Twelve ports in the side of an air drum have to be closed, each with its own cap. A port is an 11 mm bore whose floor has a 9 mm hole, and eight of the twelve have air behind it at 6 bar and at most 8; a standard 11 mm circlip sits in a groove whose inner wall is 4.4 mm above that floor, and just below it the bore has a lead-in 0.55 mm long. The head works indoors and turns at up to 250 rpm; the yearly need is 1,800.

At 8 bar the air pushes on 95 mm² of cap with 76 N. That is little for a solid plug of acetal, which is light, doesn't corrode and turns quickly from rod, and 1,800 a year don't pay for a mould.

The cap is 4.4 mm high and fills the space between floor and circlip, so it hardly moves when the pressure comes and goes. Its diameter is 10.9 mm, 0.05 clear all round.

An O-ring of 1 mm cord lies in a groove 1.5 mm wide with a 9.4 mm floor. The gland is 0.8 mm deep, a squeeze of one fifth. The groove sits at half height, 1.45 mm from either face, so the seal always stands in the full bore and never in the lead-in. The inner edge is chamfered 0.3 mm to start the cap in the bore; the outer face stays flat for the circlip.

CAD program (build123d, mm):

```python
"""Port cap."""

from build123d import *

EDGE = 0.3  # broken edge


def groove(r, z, width, floor):
    """Four corners of a ring groove, upward."""
    return [(r, z - width / 2), (floor, z - width / 2), (floor, z + width / 2), (r, z + width / 2)]


PORT_D = 11
CAP_H = 4.4


def chamfered(corners):
    """The plain corners of an outline whose corners (x, y, size) are chamfered."""
    out = []
    for before, here, after in zip(corners[-1:] + corners[:-1], corners, corners[1:] + corners[:1]):
        if len(here) == 2:
            out.append(here)
        else:
            at = Vector(here[:2])
            out += [tuple(at + (Vector(other[:2]) - at).normalized() * here[2])[:2] for other in (before, after)]
    return out


def half_section(corners):
    """The sketch that a turned piece is revolved from."""
    with BuildSketch(Plane.XZ) as section:
        with BuildLine():
            Polyline(chamfered(corners), close=True)
        make_face()
    return section.sketch


CAP_SEAL_Z = 2.2
CAP_GROOVE = (CAP_SEAL_Z, 1.5, PORT_D / 2 - 0.8)
CAP_SECTION = [(0, 0), (PORT_D / 2 - 0.05, 0, EDGE), *groove(PORT_D / 2 - 0.05, *CAP_GROOVE), (PORT_D / 2 - 0.05, CAP_H), (0, CAP_H)]

with BuildPart() as part:
    revolve(half_section(CAP_SECTION), Axis.Z)

result = part.part
```
